I need the plate that carries a 30 cc syringe on the front of a dispensing robot's tool plate. Take the tool plate's screw row as datum: two M4 threads, 22 mm apart, midway up a vertical edge 9.5 mm high.

A ring round the barrel has two M3 threads 10 mm apart, 13.2 mm above the datum. A guide for the needle has two M3 threads 7 mm apart, 68 mm below it. Both stand against the front of your plate and are screwed on from behind. The guide is 14 mm wide. The barrel's rear passes 15.3 mm ahead of the tool plate's edge. Customers must be able to remount the plate about 20 or 35 mm lower, or 50 mm higher, for other needles and work.

A finger or a stringy glue can push the guide with 5 N; at the height given it should move less than 0.02 mm. Glue gets on everything here. We make 300 a year.

Stiffness below the tool plate decides the thickness. The guide hangs 68 mm under the screws; with 6.35 mm of 6061 plate, 32 mm wide at its narrowest, 5 N bends it F·L³/(3·E·I) = 0.011 mm. Mounted 35 mm lower, the same sum gives about 0.04 mm. The same thickness leaves 9 mm between plate and barrel, enough for screw heads.

The plate is 121 mm long. It is 40 mm wide round the tool-plate screws and tapers to 32 mm at the foot, which leaves more of the work in view beside the needle.

The main M4 holes are counterbored 3 mm. Three more pairs, 50.3 mm below the datum and 22.2 and 34.7 mm above it, give the other mounting heights. At each of them the M3 heads behind the plate miss the tool plate's edge.

It is milled flat, with every hole square to the face, then tumbled and anodised black, which cuts glare near the needle and lets dried glue be wiped off.

CAD program (FreeCAD, mm):

```python
"""Syringe plate, drawn flat with its front face up.

The origin is at the middle of the foot, on the rear face, and y runs up the plate; the tool plate's screw row is at y = 72.8.
The constants for places are those of the robot's head: x = 0 on the needle, y to the back, z up from the bench.
"""

import FreeCAD as App
import Part
from FreeCAD import Vector

PLATE_6 = 6.35
PLATE_8 = 7.94
PLATE_10 = 9.53
CLEARANCE = {3: 3.4, 4: 4.5, 5: 5.5, 6: 6.6}
COUNTERBORE = {3: 6.5, 4: 8, 6: 11}
TOOL_FOOT = 314
TOOL_HOLES = (11, 26)
HOLDER_HALF, HOLDER_TIP, HOLDER_Z, HOLDER_KNEE, HOLDER_ROWS = 20, 16, (246, 367), 284, (268.5, 341, 353.5)
RING_Z = 328


def clear(points, thread, depth, sink=0):
    """Clearance holes for screws, counterbored by sink."""
    cutters = []
    for x, z in points:
        y = z - HOLDER_Z[0]
        cutters.append(Part.makeCylinder(CLEARANCE[thread] / 2, depth, Vector(x, y, PLATE_6 - depth)))
        if sink:
            cutters.append(Part.makeCylinder(COUNTERBORE[thread] / 2, sink, Vector(x, y, PLATE_6 - sink)))
    return cutters


def grid(xs, zs):
    return [(x, z) for x in xs for z in zs]


def both(size, middle=0):
    return (middle - size, middle + size)


def symmetric(half):
    """The right half of an outline, from the bottom up, and its mirror image."""
    return half + [(-p[0], *p[1:]) for p in reversed(half)]


def prism(half, height):
    """Extrudes a symmetric outline, given by its right half as x, y and corner radius."""
    points = [Vector(x, y, 0) for x, y, r in symmetric(half)]
    solid = Part.Face(Part.makePolygon(points + points[:1])).extrude(Vector(0, 0, height))
    for x, y, r in half:
        corners = [
            e for e in solid.Edges
            if abs(abs(e.CenterOfMass.x) - x) < 0.01 and abs(e.CenterOfMass.y - y) < 0.01
        ]
        solid = solid.makeFillet(r, corners)
    return solid


TOOL_ROW = TOOL_FOOT + PLATE_10 / 2
HOLDER_OUTLINE = [(HOLDER_TIP, 0, 1), (HOLDER_HALF, HOLDER_KNEE - HOLDER_Z[0], 20), (HOLDER_HALF, HOLDER_Z[1] - HOLDER_Z[0], 4)]
RING_POINTS = grid(both(5), [RING_Z + PLATE_8 / 2])
GUIDE_POINTS = grid(both(3.5), [HOLDER_Z[0] + PLATE_10 / 2])
HOLDER_HOLES = {
    "tool plate": clear(grid(both(TOOL_HOLES[0]), [TOOL_ROW]), 4, PLATE_6, 3),
    "other heights": clear(grid(both(TOOL_HOLES[0]), HOLDER_ROWS), 4, PLATE_6),  # for other tools; the soft limit of Z is set to suit
    "ring and guide": clear(RING_POINTS + GUIDE_POINTS, 3, PLATE_6),
}

plate = prism(HOLDER_OUTLINE, PLATE_6)
for holes in HOLDER_HOLES.values():
    plate = plate.cut(holes)

result = plate
Part.show(result)
```
